A game's control deck is a shallow box, open below and at the rear, where it stands against the cabinet; this part closes it from below and holds up the control board inside. Measured from the middle of the deck's rear edge, the box is 90 wide, 30 deep at the sides and 42 at the middle of its bowed front, with 2 mm walls; the 1.6 mm board's underside lies 2.2 mm above the lower rim, and bosses on top of the board take 2.2 x 9.5 screws at (±32, -4) and (±38.5, -25.5). Thumbs push the board down with up to 120 N under the stick at (-24, -17) and 50 N under buttons at (8, -24), (27.5, -14.5) and keys at (0, -6) and (±11.5, -6); yearly need 100,000. Under the board a ribbon 19.4 wide runs from y = -13 out at the middle of the rear, and barbed pegs reach 2.2 down at (-30, -23), (-18, -11), (15.75, -15.25), (19.75, -23.25) and (±15.5, -6), and the deck's guide pins 2 down at (±16, -33.5). The cabinet has a ledge, 2 mm ABS with a wall at its front and rear edges, on which this part lies from the rear edge to y = -24.9.

The board must be clamped and must not sag under a thumb. A 2 mm ABS plate, injection moulded to the deck's outline, does both, as it lies on the cabinet's ledge.

Four towers, 7.4 mm across and 2.4 high, meet the board at the screws. The board is only 2.2 above the rim, so the plate stops 0.2 mm short of the deck's wall. That open seam makes the screws pull on the board and not on the rim. The heads sink into bores with 1.5 mm of plastic under them, which leaves 6.4 mm of thread in the deck's bosses.

Posts of 3 mm stand under the stick, both buttons and the two outer keys, so each load goes straight into the plate and the ledge below. The middle key has a post 11.5 mm away on either side, clear of the ribbon beneath it.

Plate and ledge bend together over the 25 mm between the ledge's walls. With 2,300 N/mm² and a strip 25 wide, their EI is 77,000 N·mm². Then 120 N under the stick, 18 mm from one wall and 7 from the other, bends them by 120 x 18² x 7² / (3 x 77,000 x 25) = 0.33 mm. The middle key's 50 N, half on each post, bends them by 0.07 mm, and the board between the posts by 50 x 23³ / (48 x 75,000) = 0.17 mm, with 20,000 N/mm² and a strip 11 wide; together 0.24 mm. So the hardest push moves the board by about 0.3 mm, and 5 N on the key by 0.02. This holds only while the plate lies on the ledge: if warp leaves a gap there, the board can sink by that much more.

A lip 1.5 high follows the bowed front inside the deck's wall with 0.2 mm of play. The lower edge is rounded 1.5, except along the straight rear.

The part in FreeCAD (millimetres):

```python
"""Deck base. Closes the deck from below and carries the control board.

x and y start at the middle of the deck's rear edge, z at the plate's inner face, 0.2 below the deck's rim.
BOARD_Z and BASE_Z are heights from the deck's top.
"""

import FreeCAD as App
import Part
from FreeCAD import Vector
from math import radians, tan

WALL = 2
DRAFT = 1
LOW_EDGE_R = 1.5
FLOOR = 1.5
RIB = 1.2
PLAY = 0.2
BASE_SCREW = (2.2, 9.5)
BOARD_T = 1.6
DECK_W, DECK_H, DECK_SIDE, DECK_MID = 90, 14.5, 30, 42
BOW_R = ((DECK_W / 2) ** 2 + (DECK_MID - DECK_SIDE) ** 2) / (2 * (DECK_MID - DECK_SIDE))
STICK, ACTIONS, FUNCTION_Y, FUNCTION_PITCH = (-24, -17), [(8, -24), (27.5, -14.5)], -6, 11.5
FUNCTIONS = [(k * FUNCTION_PITCH, FUNCTION_Y) for k in (-1, 0, 1)]
BOARD_Z = -10.7
BASE_SCREWS = [(side * x, y) for side in (-1, 1) for x, y in ((32, -4), (38.5, -25.5))]
BASE_Z = -DECK_H - PLAY  # the seam stays open, so that the screws clamp the control board
BASE_RISE = BOARD_Z - BOARD_T - BASE_Z


def posts(points, d, height, z=0.0, draft=DRAFT):
    """Drafted bosses or bores that stand on the points at height z, d across at their tips."""
    foot_r = d / 2 + height * tan(radians(draft))
    return [Part.makeCone(foot_r, d / 2, height, Vector(x, y, z)) for x, y in points]


rear_left, front_left = Vector(-DECK_W / 2, 0, 0), Vector(-DECK_W / 2, -DECK_SIDE, 0)
rear_right, front_right = Vector(DECK_W / 2, 0, 0), Vector(DECK_W / 2, -DECK_SIDE, 0)
outline = Part.Wire([
    Part.LineSegment(rear_left, front_left).toShape(),
    Part.Arc(front_left, Vector(0, -DECK_MID, 0), front_right).toShape(),
    Part.LineSegment(front_right, rear_right).toShape(),
    Part.LineSegment(rear_right, rear_left).toShape(),
])
base = Part.Face(outline).extrude(Vector(0, 0, -WALL))
front_corners = [e for e in base.Edges if abs(e.CenterOfMass.y + DECK_SIDE) < 0.01]
base = base.makeFillet(3, front_corners)
low_edges = [
    e for e in base.Edges
    if e.CenterOfMass.z < -WALL + 0.01 and e.CenterOfMass.y < -0.01
]
base = base.makeFillet(LOW_EDGE_R, low_edges)

# Lip, posts under the controls and screw towers
bow = Vector(0, BOW_R - DECK_MID, 0)
lip = Part.makeCylinder(BOW_R - WALL - PLAY, 1.5, bow).common(
    Part.makeBox(2 * BOW_R, BOW_R, 1.5, Vector(-BOW_R, -DECK_SIDE - 1 - BOW_R, 0))
)
lip = lip.makeFillet(1, [e for e in lip.Edges if abs(e.CenterOfMass.z - 1.5 / 2) < 0.01])
lip = lip.cut(Part.makeCylinder(BOW_R - WALL - PLAY - RIB, 1.5, bow))
screw_holes = [
    Part.makeCylinder(BASE_SCREW[0] / 2 + 0.1, BASE_RISE, Vector(x, y, 0))
    for x, y in BASE_SCREWS
]

result = base.multiFuse(
    [lip]
    + posts([STICK, *ACTIONS, *FUNCTIONS[::2]], 3, BASE_RISE)
    + posts(BASE_SCREWS, 7.4, BASE_RISE)
)
result = result.cut(screw_holes)
result = result.cut(posts(BASE_SCREWS, 4.8, WALL + BASE_RISE - FLOOR, z=-WALL))
result = result.removeSplitter()
Part.show(result)
```
